- Carries the window through which the oil level in a compressor shell is read.
- Window: bought sight glass with a 10 mm long M22 x 1.5 thread, clear opening 15 mm, hexagon 27 mm.
- It seals on a flat copper ring, 27 x 22.2 x 1.5.
- Shell: steel, 170 mm outside, 160 mm bore, with a 25 mm hole. The boss stands square to the wall, its axis level.
- Machine parts are later slid through the 160 mm bore with little play.
- Inside are helium and polyglycol oil at 20 bar and about 80 °C. The test is at 35 bar, without leak or set.
- The glass must be replaceable.
- Quantity: 300 a year.

The seal decides how this is made. The copper ring needs a flat face square to the thread, so I turn both in one chucking from S235 bar. The spigot follows in a second one, and the boss is welded to the shell.

The face is 30 mm across, 1.5 mm beyond the ring all round. That leaves 4 mm of wall outside the M22 thread.

With the ring in place, 8.5 mm of the glass's thread enters. The boss is threaded 12 mm deep, so the hexagon closes on the ring before the thread runs out. In the test the pressure pushes on the ring's full circle with 3.5 MPa × 573 mm² = 2.0 kN, which the thread holds easily.

The 20.5 mm core hole runs right through and leaves the 15 mm window a free view of the oil.

The spigot, 24.9 × 4 mm, centres the boss and ends 1 mm short of the shell's bore.

CAD program (CadQuery, mm):

```python
"""Sight glass boss."""

import cadquery as cq

BOSS_SPIGOT = 4
GLASS_BOSS, GLASS_HOLE, GLASS_THREAD, GLASS_PITCH, GLASS_LONG = 30, 25, 22, 1.5, 16
WELD_PLAY = 0.1

boss = (
    cq.Workplane("XY")
    .circle(GLASS_BOSS / 2)
    .extrude(GLASS_LONG)
    .faces("<Z")
    .workplane()
    .circle((GLASS_HOLE - WELD_PLAY) / 2)
    .extrude(BOSS_SPIGOT)
    .faces(">Z")
    .workplane()
    .cboreHole(GLASS_THREAD - GLASS_PITCH, GLASS_THREAD, GLASS_LONG - BOSS_SPIGOT)  # M22 x 1.5
)

result = boss
```
